A patrol robot carries a lamp on a slim upright pole beside its body, and needs a piece that holds the pole off the plastic shell. The datum is the middle of the flat, upright seat on the shell. Two M5 screws come through it from inside, 16 mm to either side at the same height, and reach 11 mm out. The pole's axis stands 30.4 mm out from the seat. Its foot is a sleeve 20 mm across, whose lower end is 12 mm above the datum. The lamp's lead, with a plug just under 10 mm, comes through a 12 mm hole in the shell at the datum, and must run from the shell into the sleeve unseen. Somebody may push the pole's tip, 818 mm above the datum, with 20 N. It is in plain view and in the rain, and 40 are needed a year.

A push of 20 N at 818 mm makes 16 N m. If the pole is pushed sideways, the mount pries on the rim of its seat. With a drum 52 mm across, the screws pull at 26 mm from that rim, so they share about 630 N, which M5 bears easily.

A drum is also quick to turn from 6061-T6 bar, and looks finished from every side. It is 45 mm long, which leaves 4.6 mm of metal outside the sleeve, and its outer edge is bevelled by 3 mm, which thins that metal to 1.6 mm at the very top.

The sleeve's seat is milled 14 mm deep into the top of the drum. The drum's round top leaves only 12 mm of that at the sleeve's front and back, where a push along the robot bears. Over 12 mm the 16 N m press with about 6 × 16,000 / (20 × 12²) = 33 MPa at the ends, which aluminium takes with ease; the sleeve is bonded in.

A 12 mm bore from the shell meets an 11 mm one from the seat, so the lead goes round the corner with its plug on, as long as the plug is no longer than about 12 mm. The screws' threads are blind and can't be seen from outside.

The model, in OpenSCAD:

```openscad
// Pole mount. A drum on the shell's side: Z points out, Y up.

$fn = 96;
eps = 0.01;

LEAD_IN = 0.5;
SEAM_X = 95;
HALF_W = 303;
TAPER = 1.2; // degrees by which the shell's sides narrow toward the robot's front and rear
WAIST_DEPTH = 12;
POLE_X = 162;
POLE_Y = -320;
MOUNT_Z = 622;
MOUNT_D = 52;
MOUNT_L = 45;
MOUNT_SCREW_X = 16;
SOCKET_D = 20;
SOCKET_Z = [634, 667];
POLE_CABLE_D = 12;
c = LEAD_IN;
MOUNT_OUT = [
    [MOUNT_D / 2 - c, 0],
    [MOUNT_D / 2, c],
    [MOUNT_D / 2, MOUNT_L - 3],
    [MOUNT_D / 2 - 3, MOUNT_L]
];

MOUNT_Y = HALF_W - WAIST_DEPTH - (POLE_X - SEAM_X) * tan(TAPER);
SOCKET_OFF = -POLE_Y - MOUNT_Y;
MOUNT_HOLES = [[-MOUNT_SCREW_X, 0], [MOUNT_SCREW_X, 0]];
MOUNT_TAP = 13;
MOUNT_BORE = POLE_CABLE_D;
MOUNT_CROSS = 11; // the lamp's lead passes both bores with its plug

// A turned piece, from the outside of its section.
module turned(outside) {
    rotate_extrude()
        polygon(concat([[0, outside[0][1]]], outside, [[0, outside[len(outside) - 1][1]]]));
}

// A hole down from z = 0, with a wider bore at its mouth.
module counterbore_hole(r, bore_r, bore_depth, depth) {
    translate([0, 0, -depth])
        cylinder(r = r, h = depth + eps);
    translate([0, 0, -bore_depth])
        cylinder(r = bore_r, h = bore_depth + eps);
}

module mount() {
    difference() {
        turned(MOUNT_OUT);
        translate([0, 0, -eps])
            cylinder(d = MOUNT_BORE, h = SOCKET_OFF + MOUNT_BORE / 2 + eps);
        for (p = MOUNT_HOLES)
            translate([p[0], p[1], -eps])
                cylinder(r = 2.5, h = MOUNT_TAP + 3 + eps);
        translate([0, MOUNT_D / 2, SOCKET_OFF])
            rotate([-90, 0, 0])
                counterbore_hole(MOUNT_CROSS / 2, SOCKET_D / 2, MOUNT_Z + MOUNT_D / 2 - SOCKET_Z[0], MOUNT_D / 2);
    }
}

mount();
```
